Behind a 125 x 16 mm slot in a pool cleaner's shell, something must hold the sliding pivot of the handle at the middle and 45 mm to each side, and keep the pump from drawing water in through the slot. The pivot's lock has a collar 21 mm across and 4.5 mm thick on an 11.1 mm stem; at rest the collar lies from 4 to 8.5 mm behind the wall's inner face, and a button pushes it 5.5 mm further in, while the pivot's end and its clip, 21.5 mm across, travel in the 4 mm next to the wall. A rail behind, a channel with a closed back, presses the part to the wall, which has 0.6 degrees of draft, and offers four 2.4 mm pegs, two of them 48 mm apart and 12.6 mm above the slot's middle line, two 40 mm apart and as far below it; the lock must take 34 N along the slot, on 24,000 parts a year.

I make one flat acetal moulding do both jobs, since the collar has to slide over it smoothly in water. The plate is 136 x 32.6 mm and 3 mm thick.

A slot 16.4 mm wide lets the stem travel, and three round seats of 21.8 mm open it at the middle and at 45 mm to each side. The 21 mm collar drops into a seat and cannot pass the narrower slot, where it overlaps by 2.3 mm a side. Pushed in by 5.5 mm, it clears the back of the plate by 2.5 mm.

A rim 2 mm wide stands up all round and reaches the wall outside the slot. Together with the closed rail, which covers the plate's own slot and seats from behind, it shuts the shell's slot off from the pump, and it leaves the 4 mm in which the pivot's clip moves. Its top is sloped by 0.6 degrees to follow the wall, so the plate fits one way up only. The four peg holes are spaced 48 mm on one side and 40 mm on the other, and refuse it the wrong way round.

The part in OpenSCAD (millimetres):

```openscad
// Detent plate. Three seats for the lock's collar. Its rim lies on the wall round the slot, so that with the closed rail behind it the pump draws no water there.
// z = 0 is the plate's face toward the wall, 4 behind the wall's inner face; z points outward, y up.

$fn = 96;
eps = 0.01;

DRAFT = 0.6;  // degrees
BOTH = [1, -1];
PAD_Y = 198;
PAD_WALL = 4;  // round the slot, where the handle bears
SLOT_W = 16;
BUTT = 0.05;
LOCK_D = 21;
LOCK_Y = 190;
SLIDE = 45;  // travel of the pivots to each side of the middle
DETENT_L = 136;
DETENT_W = 32.6;
DETENT_T = 3;
DETENT_PEGS = [for (p = [[24, 12.6], [20, -12.6]], s = BOTH) [s * p[0], p[1]]];  // they let the plate on one way up only

// overall length l and width w at z = 0; each side moves out by grow over the height h
module slot(l, w, h, grow = 0) {
    hull()
        for (s = BOTH)
            translate([s * (l - w) / 2, 0, 0])
                cylinder(h = h, r1 = w / 2, r2 = w / 2 + grow);
}

module openings() {
    hull()
        for (s = BOTH)
            translate([s * SLIDE, 0]) circle(d = SLOT_W + 0.4);
    for (x = [-SLIDE, 0, SLIDE])
        translate([x, 0]) circle(LOCK_D / 2 + 0.4);
    for (p = DETENT_PEGS)
        translate(p) circle(1.3);
}

module plate() {
    rim_h = PAD_Y - LOCK_Y;
    lean = rim_h * tan(DRAFT);

    difference() {
        union() {
            translate([0, 0, -DETENT_T]) slot(DETENT_L, DETENT_W, DETENT_T);
            slot(DETENT_L, DETENT_W, rim_h, -lean);
        }
        // inside of the rim
        slot(DETENT_L - 4, DETENT_W - 4, rim_h, lean);

        translate([0, 0, -DETENT_T - eps])
            linear_extrude(DETENT_T + 2 * eps) openings();

        // it follows the wall's draft
        translate([0, 0, PAD_Y - PAD_WALL - BUTT - LOCK_Y])
            rotate([-DRAFT, 0, 0])
                translate([-80, -20, 0]) cube([160, 40, 10]);
    }
}

plate();
```
